A robot's rear body shell is pushed on from behind and meets the front shell at an upright seam on each flank, where three of these parts a side keep its edge from springing outward. With the seam as datum and distances taken from the robot's middle plane, the rear shell is ASA with an inside radius of 208 mm; fixed to the front shell is an aluminium angle whose 2 mm leg reaches 10 mm behind the seam with its inner face at 205.4 mm, and whose other leg points inward 13 mm ahead of the seam. A hand pulling at the edge can put 50 N on one clip, and 1,200 are needed a year.

The rear shell arrives in a straight push, so a plain tongue can hook behind the angle's leg without any moving catch. A pad 18 mm long and 30 mm high is curved to the shell's inside and glued there, starting 12 mm behind the seam, 2 mm clear of the leg's end.

From it a 3 mm tongue reaches forward to 2 mm ahead of the seam. It runs 0.3 mm inside the leg, and its last 5 mm taper to 1 mm so that it finds its way in. It stops 11 mm short of the angle's other leg.

With 50 N at the start of the taper, 9 mm from the root, the tongue bends to 450 / 45 = 10 MPa. It is printed upright in ASA, so the layers run along the tongue and this stress does not pull them apart. The shape is the same from above and below, so one clip serves both flanks.

CAD program (CadQuery, mm):

```python
"""Seam clip. On the rear shell; its tongue slides in behind the seam strip."""

import cadquery as cq

WALL = 3
BODY_R = 211
SEAM_STRIP = (10, 25, 2)
SEAM_STRIP_AT = (207.4, -15)

x, y = SEAM_STRIP_AT[0] - SEAM_STRIP[2] - 0.3, SEAM_STRIP_AT[1] + SEAM_STRIP[1] + 2
body = cq.Workplane("XY").circle(BODY_R - WALL).extrude(15, both=True)
result = (
    cq.Workplane("XY")
    .polyline([(x - 3, y - 14), (x - 2, y - 14), (x, y - 9), (x, y), (BODY_R, y), (BODY_R, y + 18), (x - 3, y + 18)])
    .close()
    .extrude(15, both=True)
    .intersect(body)
)
```
